Wires pass through the middle of a robot joint's hollow motor shaft. This part shields them from the spinning shaft and carries the output's angle back to an encoder ring. Heights are from the output flange's mounting face, positive into the joint.

- Foot: the flange has a 20.06 mm bore from −6 to −2 mm, ending on a ledge with a 17 mm hole.
- Motor shaft: 22.5 mm bore, from −1.5 to 101 mm, 3,030 rpm.
- Steel bearing ring: 20 mm bore, from 101 to 105 mm. It must take no axial load when the joint warms by 60 K.
- Encoder ring: 20.06 mm bore, from 105 to 108 mm. Nothing may stand above it.
- The wires twist 360° each way inside, so the way through should have no step.
- Torque: bearing friction only.
- 12,000 a year.

The tube has to hold an encoder ring true at one end, yet be free to grow. It is therefore fixed at the foot only and slides in the bearing.

It is turned from drawn 6061 tube, 114 mm long, from the ledge at −6 to the ring's top at 108. The outside is 19.976 mm over the full length, an f7 fit. That leaves 0.024 mm in a bearing of exactly 20 mm. At 60 K, aluminium outgrows the steel ring by 20 × 11e-6 × 60 = 0.013 mm, so that pair still slides. The tightest pair doesn't: f7 allows a tube of 19.980 mm, and a bearing of normal class may have a bore of 19.990 mm. That leaves 0.010 mm, 0.003 mm too little, and the warm tube would grip the ring and load it axially. Before the tube is made, its outside must be changed to 19.95 to 19.97 mm, which leaves at least 0.020 mm cold and 0.007 mm warm.

The same diameter leaves about 0.04 mm a side (0.05 mm after that change) for glue in the flange and under the encoder ring, so no steps are needed. The 17 mm bore continues the flange's hole. The wall is 1.5 mm, and 1.26 mm stays free to the spinning shaft. The upper bore edge is chamfered 0.3 mm for the wires.

The part in CadQuery (millimetres):

```python
"""Large cable tube."""

import math
import cadquery as cq


class LARGE:
    name = "Large"
    out = 65.5  # origin to output face
    hub_t = 7  # below the port face: output flange's hub
    spline_t, web = 9, 4.5  # circular spline on the output flange
    race_t, hat_t = 21, 3  # inside the gear
    plate_t = 4  # adapter plate
    stack, winding = 26, 5.5  # frameless motor
    winding_room, plate_recess = 1, 2  # round the potted winding ends; the front one dips into the adapter plate
    roof = 2  # over the rear bearing's spring
    bearing, tube_bearing = (30, 42, 7), (20, 27, 4)  # 6806 and 6704
    bearing_spring = (35, 41.6, 0.6, 2)  # wave spring: bore, outside, sheet, height
    tube_bore_r = 8.5  # cable tube


TUBE_FLOAT = 0.012  # on the radius, f7: the cable tube must slide in its bearing as it grows with heat, but the tightest pair grips; change to 0.015 to 0.025
MOUNT_H = 20
HEAD = (4, 8, 2)
HEAD_GAP = 0.5

# levels along the axis, from the output to the lid
s = LARGE
s.spline_z = -s.out + s.web
s.race_z = s.spline_z + s.spline_t + 1
s.plate_z = s.race_z + s.race_t + s.hat_t
s.shelf_z = s.plate_z + s.plate_t
s.stack_z = s.shelf_z - s.plate_recess + s.winding_room + s.winding
s.rear_z = s.stack_z + s.stack + s.winding + s.winding_room
s.roof_z = s.rear_z + s.bearing[2] + s.bearing_spring[3]
s.deck = s.roof_z + s.roof
s.board_z = s.deck + MOUNT_H
s.track_z = s.board_z - HEAD[2] - HEAD_GAP
s.tube_r = s.tube_bearing[0] / 2


def corners(profile):
    """The points of an outline; a third number on a point is the size of its chamfer."""
    points = []
    for before, point, after in zip(profile[-1:] + profile[:-1], profile, profile[1:] + profile[:1]):
        if len(point) == 2:
            points.append(point)
        else:
            for other in (before, after):
                share = point[2] / math.dist(point[:2], other[:2])
                points.append((point[0] + (other[0] - point[0]) * share, point[1] + (other[1] - point[1]) * share))
    return points


def cable_tube_profile(s):
    """Bonded into the output flange; it shields the wires and turns the output encoder's ring"""
    foot, end, seat = 1 - s.hub_t, s.out + s.track_z, s.tube_r - TUBE_FLOAT
    return [(s.tube_bore_r, foot), (seat, foot, 0.3), (seat, end, 0.25), (s.tube_bore_r, end, 0.3)]


profile = cable_tube_profile(LARGE)

result = (
    cq.Workplane("XZ")
    .polyline(corners(profile))
    .close()
    .revolve(360, (0, 0, 0), (0, 1, 0))
)
```
